Customers bolt their grippers to this part, the rotating end of a palletizing robot. Its lower face must follow ISO 9409-1-125-6-M10 and lie 36 mm below the reducer's output, which is Ø112 with six M10 threads on Ø76 and a 10 mm pin hole on the same circle, midway between two of them; the reducer's fixed case begins 6 mm above that output face. It carries 180 kg and up to 1 kN·m of torque, must let grease into the reducer's Ø26 hollow centre from outside, and shows a zero mark on its side; 400 a year.

Both faces are round and must run true to each other, so I turn the part from C45, then drill it and blacken it. Paint would spoil the mounting face.

The standard gives the Ø160 rim, the Ø80 bore and six M10 threads with a 10 mm dowel hole on Ø125. Above the rim the body is Ø148. A 3 mm register fits over the Ø112 output and centres the flange, and still clears the fixed case by 3 mm.

The fixing screws sit in 22 mm deep sinks. Their heads end level with the floor of the 12 mm deep bore, out of the way of a gripper's spigot, with 14 mm of steel under them. At about 50 kN preload and 0.12 friction they hold 6 × 50 × 0.12 × 0.038 = 1.4 kN·m. A pin only sets the angle. A plugged cross hole leads grease to the centre, and two M3 threads take the zero mark.

CAD program (CadQuery, mm):

```python
"""Tool flange. Z points up from the gripper's face at z = 0; the reducer's output face lies at z = 36."""

import math
import cadquery as cq

FLANGE_DROP = 183
STOCK = 3
PITCH = {3: 0.5, 10: 1.5}
CLEARANCE = {10: 11}
TAP_DRILL = {3: 2.5, 10: 8.5}
UP = (0, 0, 1)
DOWN = (0, 0, -1)
FRONT = (-1, 0, 0)
NEAR = (0, -1, 0)


def polar(radius, angle):
    return (radius * math.cos(math.radians(angle)), radius * math.sin(math.radians(angle)))


def holes(spots, out, d, depth, thread=0, length=0):
    """Drilled holes with pointed ends, opened to the thread's diameter over its length."""
    r, major = d / 2, thread / 2
    mouth = [(major, STOCK), (major, -length), (r, -length)] if major else [(r, STOCK)]
    drill = (
        cq.Workplane("XZ")
        .polyline([(0, STOCK), *mouth, (r, -depth), (0, -depth - 0.6 * r)])
        .close()
        .revolve(360, (0, 0), (0, 1))
        .val()
    )
    return cq.Workplane("XY").newObject(
        [drill.moved(cq.Plane(origin=spot, normal=out).location) for spot in spots]
    )


def tapped(spots, out, size, length):
    return holes(spots, out, TAP_DRILL[size], length + math.ceil(2 * PITCH[size]), size, length)


CARRIER_D, CARRIER_PCD, CARRIER_SCREWS = 112, 76, 6
PLUG_M, PLUG_PITCH, PLUG_LENGTH = 12, 1.5, 10   # grease plugs, DIN 906
DOWEL_D, DOWEL_LENGTH = 10, 30        # a diamond pin, relieved toward the flange's axis
J4_Y = -147

FLANGE_R, FLANGE_HEIGHT, FLANGE_SINK = 74, J4_Y + FLANGE_DROP, 22
FLANGE_TOP = FLANGE_HEIGHT + 3
EDGE = 0.8
TOOL_FLANGE = [
    (40 + EDGE, 0),
    (80 - EDGE, 0),
    (80, EDGE),
    (80, 9 - EDGE),
    (80 - EDGE, 9),
    (FLANGE_R, 9),
    (FLANGE_R, FLANGE_TOP - EDGE),
    (FLANGE_R - EDGE, FLANGE_TOP),
    (CARRIER_D / 2 + EDGE, FLANGE_TOP),
    (CARRIER_D / 2, FLANGE_TOP - EDGE),
    (CARRIER_D / 2, FLANGE_HEIGHT),
    (0, FLANGE_HEIGHT),
    (0, 12),
    (40, 12),
    (40, EDGE),
]
TOOL_HOLES = tapped([(*polar(125 / 2, k * 60), 0) for k in range(6)], DOWN, 10, 18)
TOOL_DOWEL = holes([(*polar(125 / 2, -150), 0)], DOWN, 10, 12)
FLANGE_SINKS = (
    cq.Workplane("XY")
    .polarArray(CARRIER_PCD / 2, 0, 360, CARRIER_SCREWS)
    .circle(18 / 2)
    .extrude(FLANGE_SINK)
)
FLANGE_BOLTS = (
    cq.Workplane("XY")
    .polarArray(CARRIER_PCD / 2, 0, 360, CARRIER_SCREWS)
    .circle(CLEARANCE[10] / 2)
    .extrude(FLANGE_HEIGHT + 1)
)
# A reamed hole that takes half of a dowel
FLANGE_DOWEL = holes([(0, CARRIER_PCD / 2, FLANGE_HEIGHT)], UP, DOWEL_D, DOWEL_LENGTH / 2 + 1)
J4_PLUG = holes([(0, -FLANGE_R, 24)], NEAR, PLUG_M - PLUG_PITCH, 70, PLUG_M, PLUG_LENGTH + 4)
TICK_PLATE_Z, TICK_SCREWS_APART = 30, 20
TICK_PLATE_HOLES = tapped([(-FLANGE_R, k * TICK_SCREWS_APART / 2, TICK_PLATE_Z) for k in (1, -1)], FRONT, 3, 8)
J4_GREASE_WAY = holes([(0, -8, FLANGE_HEIGHT)], UP, 6, 12)   # into the carrier's bore

flange = cq.Workplane("XZ").polyline(TOOL_FLANGE).close().revolve(360, (0, 0), (0, 1))
for tools in (
    FLANGE_SINKS,
    FLANGE_BOLTS,
    TOOL_HOLES,
    TOOL_DOWEL,
    FLANGE_DOWEL,
    J4_PLUG,
    J4_GREASE_WAY,
    TICK_PLATE_HOLES,
):
    for tool in tools.vals():
        flange = flange.cut(cq.Workplane(obj=tool))

result = flange
```
